Operators lean on the deck in front of and behind a machine's chuck. Under the deck lies a steel top plate, 1.5 thick, with a free edge along the chuck. This part keeps that edge from sagging.

- The top plate rests on a ledge at its left end and on a guide at its right end. The clear length between them is 330 mm.
- Measured back from the free edge, nuts for the deck's screws reach to 11 mm, and a service opening begins at 38 mm in front of the chuck, 64 mm behind it. The strip between is free.
- The top plate's upper face must stay flat, because the deck lies on it.
- Load: a palm with 100 N at mid-length.
- Spilt ink with strong solvents may reach the edge.
- Two per machine, 120 a year; the same part should serve front and rear.

A sheet edge sags because it has no depth, so I add depth below it: an angle 18 wide, 22 deep and 2 mm thick, bent from laser-cut DC01. It is spot welded under the top plate, which leaves the upper face free of screw heads, and is powder coated with it.

At the front, the sheet's own 38 mm strip has a second moment of 38 x 1.5³ / 12 = 10.7 mm⁴. The angle has about 3,550 mm⁴, over 300 times as much. With 100 N in the middle of 330 mm it bends by about 0.1 mm, and the stress at its lower edge is 8,250 N mm x 15 / 3,550 = 35 MPa.

The 18 mm leg fits between nuts and service opening, with at least 4 and 5 mm to spare, and has 14 mm of flat for the welds. The length of 326 mm leaves 2 mm at each end. A plain angle has no hand, so one part serves front and rear.

CAD program (build123d, mm):

```python
"""Deck bearer."""

import math
from functools import cache
from build123d import *

RIGHT = Vector(1, 0, 0)
BACK = Vector(0, 1, 0)
UP = Vector(0, 0, 1)
ANGLE_T, ANGLE_W, ANGLE_H = 2, 18, 22  # the angles that carry the deck
BEARER_X = (-271, 55)


def about(middle, size):
    """The two ends of a size that is centred on middle."""
    return middle - size / 2, middle + size / 2


def outline(*corners):
    """A sketch through corners (u, v), rounded where a radius follows."""
    with BuildSketch(mode=Mode.PRIVATE) as shape:
        Polygon(*[c[:2] for c in corners], align=None)
        for u, v, radius in (c for c in corners if len(c) == 3):
            fillet(shape.vertices().sort_by_distance((u, v, 0))[0], radius)
    return shape.sketch


def bent(thickness, *corners):
    """The section of a bent sheet. corners follow one face, with the metal on their left; a third number is
    that face's radius, else the inside radius is one thickness."""
    points = [Vector(c[:2]) for c in corners]
    ways = [(b - a).normalized() for a, b in zip(points, points[1:])]
    near, far = [], []
    for corner, point, before, after in zip(corners, points, [ways[0], *ways], [*ways, ways[-1]]):
        other = point + UP.cross(before + after) * (thickness / (1 + before.dot(after)))
        turn = before.cross(after).Z
        radius = corner[2] if len(corner) == 3 else thickness * (2 if turn > 0 else 1)
        rounded = abs(turn) > 1e-6
        near.append((point.X, point.Y, radius)[:2 + rounded])
        far.append((other.X, other.Y, radius - math.copysign(thickness, turn))[:2 + rounded])
    return outline(*near, *far[::-1])


def prism(sketch, axis, span, mode=Mode.ADD):
    """Extrudes a sketch along "X" (drawn in y, z), "Y" (x, z) or "Z" (x, y)."""
    plane, way = {"X": (Plane.YZ, RIGHT), "Y": (Plane.XZ, BACK), "Z": (Plane.XY, UP)}[axis]
    extrude(Pos(way * min(span)) * (plane * sketch), amount=abs(span[1] - span[0]), dir=way, mode=mode)


def deck_angle(length):
    """One leg lies under a top plate; the other hangs down at x = 0."""
    prism(bent(ANGLE_T, (ANGLE_W, 0), (0, 0), (0, -ANGLE_H)), "Y", about(0, length))


@cache
def make_deck_bearer():
    """Stiffens a top plate's edge along the chuck, from the left panel's ledge to the bellows guide."""
    with BuildPart() as bearer:
        deck_angle(BEARER_X[1] - BEARER_X[0])
    return bearer.part


result = make_deck_bearer()
```
